- Job: stiffens the lowest shelf of a delivery robot, a thin plastic dish glued on top of it. Staff lift the two off together to reach a computer below.
- Datum: the robot's axis, y rearward; z 0 is the top of the rails.
- It rests on two steel rails, 30 mm wide, centred at x ±122, from y -157 to 170. Each has a 6 mm hole at y 90 to locate it.
- Dish: underside at z 3; flat floor of 227 mm radius, ending in front at y -79.
- A fixed cover and its rib end at y -90; a foam seal on that end, 4 mm thick, reaches y -86. The plate must rise past them.
- Load: 10 kg on the dish. If it stands outside the rails, the dish's rim comes down on a cover ring 0.2 mm below and is held there.
- Indoors, hidden under the dish.
- Quantity: 100 a year.

The dish sits 3 mm above the rails, so the plate is 3 mm thick; what remains is to see that this is enough. Aluminium keeps it light to lift.

10 kg in the middle, between rails 244 mm apart, gives 98 N x 244 mm / 4 = 6 N m. Over the plate's 308 mm length that is 13 MPa. Six windows of 70 x 60 mm save weight. Through them only 128 mm of length is left; with the load over them that gives about 30 MPa, still low for 5052. Were the plate so weakened all the way between the rails, it would sag 98 N x (244 mm)³ / (48 x 70 000 MPa x 288 mm⁴) = 1.5 mm, without the dish's help. The computer lies 8 mm below, so 3 mm is stiff enough too.

The windows lie between the rails, so the plate bears on the rails with its full width.

The outline is a disc of 222 mm radius under the flat of the dish. It is cut straight at y -86, 4 mm clear of the fixed cover and level with the face of its foam seal. Two 5 mm holes, drilled undersize in a jig and reamed to H7, take pressed pins that drop into the rails' 6 mm holes: the deck cannot slide away, yet lifts off without a tool. The sheet is cut by laser and left bare.

CAD program (build123d, mm):

```python
"""Deck plate. Bonded under the deck; the two lie on the rails, on two pins, and lift off to open the ring."""

from build123d import *

BASE_R = 255
DECK_Y = -90
UPRIGHT_X = 122
DECK_PIN_Y = 90
DECK_PIN_D = 5
DECK_PLATE_T, DECK_PLATE_R, DECK_WINDOW = 3, 222, 70
SIDES = (1, -1)


def both_sides(points):
    return [(side * p[0], *p[1:]) for side in SIDES for p in points]


DECK_PINS = both_sides([(UPRIGHT_X, DECK_PIN_Y)])

with BuildPart() as plate:
    with BuildSketch() as outline:
        Circle(DECK_PLATE_R)
        with Locations((0, DECK_Y + 4)):
            Rectangle(4 * BASE_R, BASE_R, align=(Align.CENTER, Align.MAX), mode=Mode.SUBTRACT)
        fillet(outline.vertices().group_by(Axis.Y)[0], 15)
        with Locations((0, 55)), GridLocations(DECK_WINDOW + 25, DECK_WINDOW + 20, 2, 3):
            RectangleRounded(DECK_WINDOW, DECK_WINDOW - 10, 10, mode=Mode.SUBTRACT)
        with Locations(*DECK_PINS):
            Circle(DECK_PIN_D / 2, mode=Mode.SUBTRACT)
    extrude(amount=DECK_PLATE_T)

result = plate.part
```
